Two bars cross under the round body of a small grill and carry it between four legs; this is the one that passes beneath the other. Heights are from the body's flat underside, which must rest on both bars alike out to a radius of about 65 mm. The other bar is straight, 18 mm wide and 2.28 mm thick, and lies directly against the underside. One M5 screw on the central axis clamps body and bars together. This bar's ends are welded to two legs whose inner faces are 104.2 mm from the axis, and the legs' feet turn up to meet its underside 21 to 23 mm from the axis. When the grill is carried, each end lifts 24 N. It is used outdoors, and 10,000 are needed a year.

If both bars were straight, the body would rock on the upper one. This bar therefore dips by its own thickness in the middle and rises again, so that its outer lengths lie level with the top of the other bar.

It is S235 strap, 18 × 2.28 mm and 208.4 mm long, pierced and bent in a progressive die, welded to its legs and then powder coated. The dip's flat reaches 10 mm from the axis, 1 mm past each edge of the 18 mm bar. The 30° ramps end by 16 mm, so the legs' feet meet a straight length.

The weakest section is at the 5.5 mm centre hole. The moment is at most 24 N × 40 mm = 960 N·mm, on 12.5 × 2.28² / 6 = 10.8 mm³. That gives 89 MPa against a yield of 235 MPa.

CAD program (CadQuery, mm):

```python
"""Lower bar. z = 0 is the underside of its outer lengths, 2.28 mm below the body's flat underside."""

from math import radians, tan
import cadquery as cq

STRAP_W, STRAP_T, STRAP_BEND = 18, 2.28, 2.5
LEG_R = 106.5
JOGGLE_R, JOGGLE_ANGLE = 11, 30  # the lower bar dips under the upper one
BAR_L = 2 * (LEG_R - STRAP_T)
M5_HOLE = 5.5


def slope(angle):
    return tan(radians(angle))


def lower_bar_side(side):
    """One face of the strap with sharp bends: side 1 is the top, -1 the underside."""
    shift = side * STRAP_T / 2
    miter = shift * slope(JOGGLE_ANGLE / 2)
    half = [
        (JOGGLE_R - miter, -STRAP_T / 2 + shift),
        (JOGGLE_R + STRAP_T / slope(JOGGLE_ANGLE) - miter, STRAP_T / 2 + shift),
        (BAR_L / 2, STRAP_T / 2 + shift),
    ]
    return [(-x, z) for x, z in half[::-1]] + half


bar = (
    cq.Workplane("XZ")
    .polyline(lower_bar_side(1) + lower_bar_side(-1)[::-1])
    .close()
    .extrude(STRAP_W / 2, both=True)
)

# inside of the bends, then outside
bar = (
    bar.edges("|Y")
    .filter(lambda e: abs(e.Center().x) < BAR_L / 4 and abs(e.Center().z) < STRAP_T / 2)
    .fillet(STRAP_BEND)
)
bar = (
    bar.edges("|Y")
    .filter(lambda e: abs(e.Center().x) < BAR_L / 4 and abs(e.Center().z) > STRAP_T * 0.99)
    .fillet(STRAP_BEND + STRAP_T)
)

bar = bar.faces("<Z").workplane(origin=(0, 0, 0)).hole(M5_HOLE)

result = bar
```
